- A drive wheel's hub is open on its outer side, where six M6 screw heads hold it to the reducer. This part hides them and keeps grit and string away.
- Datum: the hub's inner face, on the wheel's axis.
- The hub has a recess of Ø117 from 33 to 36 mm, with a flat ledge from Ø86 outward as its floor. The ledge is aluminium and may be tapped.
- The screw heads end at 31 mm. The wheel's outer face is at 45 mm.
- It turns at 150 rpm and gets brushed by pallets and shoes. It must come off for a wheel change.
- 600 a year.

The recess asks for a plain disc, Ø116 × 3. It has 0.5 mm of play all round, lies flush with the top of the recess and stays 2 mm above the screw heads. Its face is 9 mm inside the wheel's outer face, so a wall touches the hub's rim first.

I cut it by laser from 5052 sheet, which is light and stands knocks without cracking, then tumble and powder-coat it.

Three countersunk M3 screws hold it. They sit on Ø102, the middle of the ledge, and leave nothing standing out that could wind up string. The countersinks are about 1.7 mm deep, so in 3 mm sheet there is still a straight hole under each head. Since the disc carries no load, three screws are enough and a wheel change starts quickly.

CAD program (FreeCAD, mm):

```python
"""Hub cover. z = 0 is the disc's inner face, which lies on the ledge, 33 mm from the hub's inner face; Z points outward."""

import math
import FreeCAD as App
import Part
from FreeCAD import Vector

COVER_D = 116
COVER_T = 3
COVER_PCD = 102
CLEAR = {3: 3.4, 4: 4.5, 5: 5.5, 6: 6.6, 8: 9, 10: 11}


def polar(r, angle):
    return (r * math.cos(math.radians(angle)), r * math.sin(math.radians(angle)))


def bolt_circle(d, count, start=0):
    return [polar(d / 2, start + 360 * k / count) for k in range(count)]


def disc(d, z0, z1):
    return Part.makeCylinder(d / 2, z1 - z0, Vector(0, 0, z0))


def countersinks(shape, points, size, z):
    """For ISO 10642 screws."""
    head_r = 1.12 * size
    for x, y in points:
        shape = shape.cut(Part.makeCylinder(CLEAR[size] / 2, z + 2, Vector(x, y, -1)))
        # 90 degree countersink: as deep as its radius
        shape = shape.cut(Part.makeCone(0, head_r, head_r, Vector(x, y, z - head_r)))
    return shape


COVER_SCREWS = bolt_circle(COVER_PCD, 3, 90)

part = disc(COVER_D, 0, COVER_T)
part = countersinks(part, COVER_SCREWS, 3, COVER_T)

result = part
Part.show(result)
```
